A round housing at the back of a pipe robot holds its instruments. This lid closes it and carries them, so that they come out together.

Requirements, from the housing's axis:
- Seats on a flat ring, 240 mm outside and 196 mm bore, with eight M4 threads on a 224 mm circle, one of them straight above the axis, 7.5 mm of thread engaged.
- Centres itself in that bore.
- Carries an instrument tray on its inner face by four M5 screws, at 2 and 26 mm above the axis and 55 mm to each side. Tray and instruments weigh about 3 kg.
- Keeps out standing water, and holds up to 0.5 bar from inside.
- Comes off often, with a hexagon key.
- Five a year.

The seal decides most of this part. A 3 mm O-ring lies in a face groove 4 mm wide and 2.3 deep, which squeezes it by 23%. The groove runs at radius 103.5, inside the screws, so the screw holes need no sealing. There is 4.2 mm of metal between groove and holes.

I mill the lid from 20 mm 6061-T6 plate. It is 240 mm across and 13 thick, or 16 with its spigot. A 3 mm spigot with 0.3 mm of radial play centres it in the bore.

The tray's threads set the thickness. They are blind, and with the drill's point they go 11.9 mm into the 16 mm at the spigot. That leaves 4 mm of solid metal and no leak path.

The M4 heads sit in counterbores 4.5 mm deep. At 0.5 bar the lid is pushed off with 0.05 × π × 103.5² = 1,680 N, or 210 N a screw, which is little for M4.

The model, in CadQuery:

```python
"""Lid of the round housing (the can). z = 0 lies on the ring's face and z points out of the housing; x points up from its axis."""

from math import radians, tan
import cadquery as cq

PILOT_PLAY = 0.3  # radial, of the spigot in the ring's bore
SPIGOT = 3  # how far the spigot reaches into the bore
SEAL_GROOVE = (4, 2.3)  # width, depth
CAN_R = 120
CAN_RING_IN = 98
CAN_LID_T = 13
CAN_BOLT_R = 112
CAN_BOLTS = 8
CAN_SEAL_R = 103.5
TRAY_BOLTS = [(x, y) for x in (2, 26) for y in (-55, 55)]
COARSE = {3: 0.5, 4: 0.7, 5: 0.8, 6: 1, 8: 1.25, 10: 1.5, 12: 1.75, 16: 2}  # ISO 261 pitches
CLEAR = {3: 3.4, 4: 4.5, 5: 5.5, 6: 6.6, 8: 9, 10: 11, 12: 13}  # ISO 273 medium


def turned(*points):
    """A turned piece about z, from its half section's corners as (radius, z)."""
    return cq.Workplane("XZ").polyline(points).close().revolve(360, (0, 0), (0, 1))


def tapped_hole(d, grip):
    """A blind thread, going up from z = 0, for a screw that goes in by grip, with its run-out and the tap drill's point."""
    pitch = COARSE[d]
    core, thread = round(d - pitch + 0.001, 1) / 2, grip + 1.6 * pitch
    drilled = thread + 1.7 * pitch
    return turned((0, 0), (d / 2, 0), (d / 2, thread), (core, thread), (core, drilled), (0, drilled + core * tan(radians(31))))


def seal_groove(r):
    """Face groove for a 3 mm O-ring, squeezed by 23%."""
    width, depth = SEAL_GROOVE
    return cq.Workplane("XY").circle(r + width / 2).circle(r - width / 2).extrude(depth)


lid = (
    turned((0, -SPIGOT), (CAN_RING_IN - PILOT_PLAY, -SPIGOT), (CAN_RING_IN - PILOT_PLAY, 0), (CAN_R, 0), (CAN_R, CAN_LID_T), (0, CAN_LID_T))
    .cut(seal_groove(CAN_SEAL_R))
    .faces(">Z")
    .workplane(origin=(0, 0, CAN_LID_T))
    .polarArray(CAN_BOLT_R, 0, 360, CAN_BOLTS)
    .cboreHole(CLEAR[4], 8, 4.5)
)

tray_hole = tapped_hole(5, 8)
for x, y in TRAY_BOLTS:
    lid = lid.cut(tray_hole.translate((x, y, -SPIGOT)))

result = lid
```
